- Stands a short antenna mast upright on a drone's plastic canopy.
- Datum: the canopy's outer surface at the mast, z up, in mm.
- Canopy: 1.9 thick, with an 8.2 diameter hole in a level seat 36 across. The underside can be reached during assembly.
- Mast: a 6 diameter carbon rod, 108 long, whose lower end must sit 8 above the canopy.
- On top: about 65 g, centred some 125 above the canopy. A 5 g jolt sideways puts 0.4 N m on the foot.
- A cable hole lies 34 behind the mast.
- Outdoors, in rain and sun.
- 60 needed a year.

Every interface is round and on one axis, so this is a lathe part. It is turned from 6061 bar in two chuckings and two flats are milled on its neck, which needs no tooling at 60 a year.

The jolt has to reach thin plastic without cracking it. A 26 mm flange spreads the 0.4 N m over the seat and stays inside its 36 mm. A cone joins the flange to the 12 mm neck, so there is no sharp step where the bending is greatest.

Below the flange an M8 stud, 14 mm long, passes through the 8.2 mm hole. It leaves about 12 mm under the canopy for a washer and a locking nut. The last 2 mm under the flange stay plain, so the thread doesn't cut into the plastic.

A foot that is round all over has no place for a spanner, and the locking nut's drag can spin it in its round hole before the nut clamps. So the top 8 mm of the neck has two flats, 10 mm across, by which a spanner holds the foot while the nut is run on. They leave 1.95 mm of wall beside the rod's hole.

The rod is bonded in a 6.1 mm blind hole, 12 mm deep. Its floor sets the rod's end 8 mm above the canopy, and no water can run through.

CAD program (build123d, mm):

```python
"""Mast foot."""

from build123d import *

LEAD_IN = 0.5
MAST_SINK = 12
MAST_FOOT_H = 20
MAST_SOCKET_D = 6.1
MAST_STUD_L = 14
MAST_FLATS = 10  # across the spanner flats
MAST_FLATS_L = 8


def half_section(*points):
    """The sketch of a turned piece, as (radius, z) corners."""
    with BuildSketch(Plane.XZ) as sketch:
        Polygon(*points, align=None)
    return sketch.sketch


bore = MAST_SOCKET_D / 2
with BuildPart() as foot:
    revolve(half_section((0, -MAST_STUD_L), (3.2, -MAST_STUD_L), (4, 0.8 - MAST_STUD_L), (4, 0), (13, 0), (13, 3), (6, 7), (6, MAST_FOOT_H - LEAD_IN), (6 - LEAD_IN, MAST_FOOT_H),
                         (bore, MAST_FOOT_H), (bore, MAST_FOOT_H - MAST_SINK), (0, MAST_FOOT_H - MAST_SINK)))
    with Locations((0, 0, MAST_FOOT_H)), GridLocations(0, MAST_FLATS + 2, 1, 2):  # a spanner holds the foot while its nut is run on
        Box(12, 2, MAST_FLATS_L, align=(Align.CENTER, Align.CENTER, Align.MAX), mode=Mode.SUBTRACT)

result = foot.part
```
